This wall closes either end of a pallet shuttle's frame and carries its lift gears; one design for both, 200 a year. x is from the middle, z from the rail.

Gear axles with 20 mm spigots sit at x −118.45, 15.95 and 118.45, z 126, and a 28 mm pinion bush at x −51.25. Round the bush a gearbox has four M10 threads on a 92 mm square. Racks at x ±170 load the gears with 4.0 kN each at every wheel change. The end play of the pinion and of the lift's guides needs thickness true within 0.05.

Frame plates meet the inner face at x ±350.5; outer plates lie from ±402 to ±417, lane wheels at ±445. Guide bars: ±378. Post blocks: ±317. On the front wall a motor plate meets the inner face at x 227.5, and three lift switches sit at x −179; on the rear wall a cable clamp is held at x −150. Lift ties, 15 thick at ±280, come down to z 102; deck beams, 50 wide at ±317, rest at z 138.5. A 25 mm shaft at x −220 starts at z 113.6 and rises 81. Floor z 38, cover z 191.

The notches make this a steel part. Under the rising shaft only 60 mm of height remains; 4.2 kN from the lane wheels, 245 mm further out, bends that neck with about 1,030 N m, or 114 MPa nominal in 15 mm plate. The notch corner adds to that at every pallet lift, so it is milled to a radius of 19, and its fatigue life is still to be tested.

S355 plate is laser-cut thicker than needed and milled on both faces to 15, because rolled plate does not hold 0.05. Gear seats and dowel holes follow in the same set-up as the second face, which keeps the gear centres true.

Tenons 50 high and 14 long enter the outer plates, so screws don't carry the weight there. The gearbox screws' heads are sunk 5.5 to lie under the gears. The wall is zinc plated.

The part in FreeCAD (millimetres):

```python
"""End wall, drawn lying flat: Y is the height above the rail, and Z runs through the thickness.
Both walls lie the same way round, so Z = 0 is the rear one's outer face and the front one's inner face. The deck beams and the ties rest in their notches; the cross shaft rises in the left one."""

import FreeCAD as App
import Part
from FreeCAD import Vector

DECK_TOP, PALLET_LIFT, OVERRUN = 205, 45, 1  # the deck stops short of its mechanical end by OVERRUN
BAR_X = 317
BAR_T = 10
TREAD_T = 3
LUG_H = 1.5
COVER_T = 2
TREAD_Z = DECK_TOP - LUG_H - TREAD_T
BAR_Z = TREAD_Z - COVER_T - BAR_T
BEAM = 50
BEAM_Z = BAR_Z - BEAM
POST_L = 80
BLOCK_H = 33
BLOCK_SCREW_X = 17
BLOCK_Z = BEAM_Z - POST_L + PALLET_LIFT + OVERRUN
DOWEL_SEAT = 5.97
PLATE_T, BAY = 15, 44  # bearing plates, and the chain bay between two of them
PAIR_X = 220
LANE_BAY_X = 380
LANE_MOTOR_X = 220
LIFT_BOX_BOLTS = 92
LIFT_BOX_HEAD = (19, 5.5)  # counterbores for its screws, under the gears; their holes let it centre itself on the pinion
MODULE = 2.5
GEAR_TEETH = 41
GEAR_R, PINION_CENTRES = MODULE * GEAR_TEETH / 2, 67.2
GEAR_Z = 126
RACK_X = 2 * GEAR_R + PINION_CENTRES
PINION_X = GEAR_R + PINION_CENTRES - RACK_X
GEARS_X = (GEAR_R - RACK_X, RACK_X - 3 * GEAR_R, RACK_X - GEAR_R)
STUB_SPIGOT = 20
PINION_BUSH = 28
GUIDE_X = 378
GUIDE_BAR_L = 144
GUIDE_SCREWS = (-60, 0, 60)
GUIDE_DOWELS = (-30, 30)
TIE_X = 280
TIE_T = 15
TIE_LOW = 102
SWITCH_X = -179
SWITCHES_Z = (62, 106, 156)
FRAME_LOW = 38
WALL_TOP = 186
WALL_T = 15
NECK_CORNER, NECK_R, RELIEF_R = (20 - PAIR_X, 98), 19, 6  # the end wall under the cross shaft, and the round corners of its notches
GUIDE_Z = FRAME_LOW + GUIDE_BAR_L / 2
PARTITION_X, SIDE_PLATE_X = LANE_BAY_X - (BAY + PLATE_T) / 2, LANE_BAY_X + (BAY + PLATE_T) / 2  # their middles
SIDE_IN, SIDE_OUT = SIDE_PLATE_X - PLATE_T / 2, SIDE_PLATE_X + PLATE_T / 2
PARTITION_SCREWS_Z = (50, 104, 127)
TENON_Z = 85
TENON_H = 50
WALL_END_SCREWS_Z = (130, 170)
LANE_PLATE_SCREWS_Z = (55, 100, 143)
FLOOR_END_X = (-270, -60, 90, 270)
CLAMP_SCREWS = [(-150, 104), (-150, 152)]
PITCH = {3: 0.5, 4: 0.7, 5: 0.8, 6: 1, 8: 1.25, 10: 1.5}
CLEAR = {3: 3.4, 4: 4.5, 5: 5.5, 6: 6.6, 8: 9, 10: 11}


def grid(dx, dy, x=0, y=0):
    """The corners of a rectangle about x, y; two points if one side is 0."""
    return sorted({(x + a * dx / 2, y + b * dy / 2) for a in (-1, 1) for b in (-1, 1)})


def both(points):
    """Points and their mirror images across x = 0."""
    return sorted({(side * p[0], *p[1:]) for p in points for side in (-1, 1)})


def on(z, points, way=1):
    """Places on the face at height z, which looks up or down."""
    return facing((0, 0, way), [(*p, z) for p in points])


def facing(way, points):
    """Places on a face that looks along way."""
    return [(Vector(*p), Vector(*way)) for p in points]


def drill(places, d, depth=20):
    return [Part.makeCylinder(d / 2, depth, p, -way) for p, way in places]


def tap(places, m, depth):
    """A blind thread, drilled three pitches deeper."""
    return drill(places, m, depth) + drill(places, m - PITCH[m], depth + 3 * PITCH[m])


def window(x0, x1, y0, y1, r=8):
    box = Part.makeBox(x1 - x0, y1 - y0, WALL_T, Vector(x0, y0, 0))
    return box.makeFillet(r, [e for e in box.Edges if e.BoundBox.ZLength > 1])


beam, tie, (neck, neck_z) = BAR_X - BEAM / 2 - 2, TIE_X - TIE_T / 2 - 10, NECK_CORNER
end = [(SIDE_IN, FRAME_LOW), (SIDE_IN, TENON_Z - TENON_H / 2), (SIDE_OUT - 1, TENON_Z - TENON_H / 2), (SIDE_OUT - 1, TENON_Z + TENON_H / 2), (SIDE_IN, TENON_Z + TENON_H / 2),
       (SIDE_IN, WALL_TOP), (beam + BEAM + 5, WALL_TOP), (beam + BEAM + 5, BEAM_Z), (beam, BEAM_Z), (beam, TIE_LOW), (tie, TIE_LOW)]
middle = [(tie, 150), (tie - 36, WALL_TOP), (-150, WALL_TOP), (neck, 165), NECK_CORNER, (-PAIR_X - 20, neck_z)]
box_screws = on(0, grid(LIFT_BOX_BOLTS, LIFT_BOX_BOLTS, PINION_X, GEAR_Z), -1)

points = [Vector(x, y, 0) for x, y in [*end, *middle, *[(-x, z) for x, z in reversed(end)]]]
wall = Part.Face(Part.makePolygon(points + points[:1])).extrude(Vector(0, 0, WALL_T))
for corner, r in ((NECK_CORNER, NECK_R), ((tie, TIE_LOW), 10), *[(p, RELIEF_R / 2) for p in both([(beam + BEAM + 5, BEAM_Z)])]):
    centre = Vector(*corner, WALL_T / 2)
    wall = wall.makeFillet(r, [e for e in wall.Edges if e.CenterOfMass.distanceToPoint(centre) < 0.01])

cuts = drill(on(WALL_T, both([(beam - RELIEF_R / 3, TIE_LOW + 2 * RELIEF_R / 3)])), 2 * RELIEF_R)
cuts.append(window(15, 190, 60, 94, 16))
cuts += drill(on(WALL_T, [(x, GEAR_Z) for x in GEARS_X]), STUB_SPIGOT)
cuts += drill(on(WALL_T, [(PINION_X, GEAR_Z)]), PINION_BUSH)
cuts += drill(box_screws, CLEAR[10])
cuts += drill(box_screws, *LIFT_BOX_HEAD)
cuts += drill(on(WALL_T, both([*[(PARTITION_X, z) for z in PARTITION_SCREWS_Z], *grid(2 * BLOCK_SCREW_X, 0, BAR_X, BLOCK_Z + BLOCK_H / 2)])), CLEAR[8])
cuts += drill(on(WALL_T, [(LANE_MOTOR_X + PLATE_T / 2, z) for z in LANE_PLATE_SCREWS_Z]), CLEAR[8])
cuts += drill(on(WALL_T, both([(GUIDE_X, GUIDE_Z + z) for z in GUIDE_SCREWS])), CLEAR[5])
cuts += drill(on(WALL_T, both([(GUIDE_X, GUIDE_Z + z) for z in GUIDE_DOWELS])), DOWEL_SEAT)
cuts += drill(on(WALL_T, [(SWITCH_X, z) for z in SWITCHES_Z]), 8)
cuts += drill(on(WALL_T, CLAMP_SCREWS), 6)
cuts += tap(facing((0, -1, 0), [(x, FRAME_LOW, WALL_T / 2) for x in FLOOR_END_X]), 5, 10)
for side in (-1, 1):
    cuts += tap(facing((side, 0, 0), [(side * SIDE_IN, z, WALL_T / 2) for z in WALL_END_SCREWS_Z]), 5, 12)

result = wall.cut(cuts).removeSplitter()
Part.show(result)
```
